- Rear half of a 16 A outlet: holds two pin contacts and an earth strip, and clamps the outlet to its carrier.
- Depths run back from the outlet's seat, positions from its centre.
- Carrier: its rear face is 2 mm deep, with a 42.4 mm hole; only the corners outside it can be pressed on.
- Face: its underside lies at 18 mm. Collars, 8.2 mm thick, at 9.5 mm to each side reach 25.3 mm; tubes, 6 mm thick, 11.2 mm above them reach 41.3 mm. A central 2.9 mm screw reaches 32 mm.
- Contacts: seated at 42 mm, leaves 8 mm wide and under 9 mm apart when spread. Each has a tail 6 mm wide running up, with a crimp barrel under its end; wires are crimped after seating.
- Earth strip: 6.6 mm wide, upright, underside at 22.8 mm, pressed down by the face; its barrel lies 8 mm right and 12.5 mm below.
- Load: 54 N when a plug is pulled.
- 60,000 a year.

The contacts warm up at 16 A and their springs press for years, so I use flame-retardant PBT with 30 % glass, which stays stiff when warm.

Four posts, 3.6 mm thick, reach forward to the carrier's corners. The plate they stand on stops 0.2 mm short of the face, so the screw's pull reaches the carrier and the earth strip. The screw has about 9 mm of thread in a central boss, against the 54 N pull.

Each contact has its own pocket with 1.3 mm walls: 9.4 mm wide for the leaves, 7.5 mm for the tail. The face's collars drop into them and locate the base. From 7.4 mm above the centre the pocket's floor is cut away, so that the crimping tool reaches the barrel and the wires leave sideways. A window does the same for the earth barrel.

All rooms open to the front, so one core forms them.

The model, in CadQuery:

```python
"""Contact base."""

import cadquery as cq

DRAFT = 0.6
WALL = 2
PILOT = 2.3
FACE_T = 1.5
WELL_DEPTH = 17.5
PIN_PITCH = 19
FLOOR = FACE_T - WELL_DEPTH
DECK = FLOOR - WALL - 0.2
POCKET_W, POCKET_Y, POCKET_Z, BASE_WALL = 9.4, (-4.2, 14.2), -42, 1.3
STRIP_T, BRIDGE_T, BEND = 0.6, 0.8, 2  # contacts, earth bridge, and bend radius in thicknesses
CRIMP_L = 6
EARTH_X = 8
EARTH_Y = -12.5
ARM_Y = (-11, -7)
BRIDGE_W = 6.6
BRIDGE_Z = -22.8
POSTS, TROUGH_X, TROUGH_Y, BOSS_Z = (35, 34.6), BRIDGE_W / 2 + 0.2, 16.5, -33
POLES = (-PIN_PITCH / 2, PIN_PITCH / 2)
TAIL_WINDOW_Y = 7.4  # from here the pockets are open for the crimping tool


def drafted(x0, x1, y0, y1, start, end):
    """A rectangle carried from one level to another, narrowing by the draft."""
    return (
        cq.Workplane("XY", origin=((x0 + x1) / 2, (y0 + y1) / 2, start))
        .rect(x1 - x0, y1 - y0)
        .extrude(end - start, taper=DRAFT)
    )


def pocket(x, start, end, wall=0):
    """Wide for the leaves, narrow for the tail."""
    leaves, tail, front = POCKET_W / 2 + wall, BRIDGE_W / 2 + 0.45 + wall, POCKET_Y[0] - 0.3 - wall
    return drafted(x - leaves, x + leaves, front, -front, start, end).union(
        drafted(x - tail, x + tail, 0, POCKET_Y[1] + 0.3 + wall, start, end)
    )


under = DECK - 1.8
plate = cq.Sketch().rect(POSTS[0] + 5, POSTS[1] + 5).vertices().fillet(2.5)
base = (
    cq.Workplane("XY", origin=(0, 0, DECK))
    .placeSketch(plate)
    .extrude(under - DECK, taper=DRAFT)
    .union(drafted(-TROUGH_X - 1.5, TROUGH_X + 1.5, -TROUGH_Y, TROUGH_Y, under, BRIDGE_Z - 1.8))
    .union(drafted(-4.5, 4.5, -2.7, 2.7, BRIDGE_Z, BOSS_Z))
)
for x in POLES:
    base = base.union(pocket(x, under, POCKET_Z - 1.6, BASE_WALL))

posts = (
    cq.Workplane("XY", origin=(0, 0, DECK))
    .rarray(*POSTS, 2, 2)
    .circle(3.6 / 2)
    .extrude(-WALL - DECK, taper=DRAFT)
)
base = base.union(posts)

# bares the barrels, whose wires leave sideways
base = base.cut(
    cq.Workplane("XY", origin=(0, TAIL_WINDOW_Y, POCKET_Z + STRIP_T - 3))
    .box(50, 20, 3, centered=(True, False, False))
)

# The earth bridge's trough and the window for its barrel, the face screw's pilot and the two contact pockets.
trough = drafted(-TROUGH_X, TROUGH_X, -25, 25, DECK, BRIDGE_Z)
window = drafted(
    TROUGH_X - 0.5,
    EARTH_X + CRIMP_L / 2 + 0.6,
    EARTH_Y - (BEND + 1) * BRIDGE_T - 0.6,
    ARM_Y[1] + 0.5,
    DECK,
    BRIDGE_Z - 1.8,
)
pilot = (
    cq.Workplane("XY", origin=(0, 0, BRIDGE_Z))
    .circle((PILOT + 0.1) / 2)
    .extrude(BOSS_Z - BRIDGE_Z, taper=DRAFT)
)
base = base.cut(trough).cut(window).cut(pilot)
for x in POLES:
    base = base.cut(pocket(x, DECK, POCKET_Z))

result = base
```
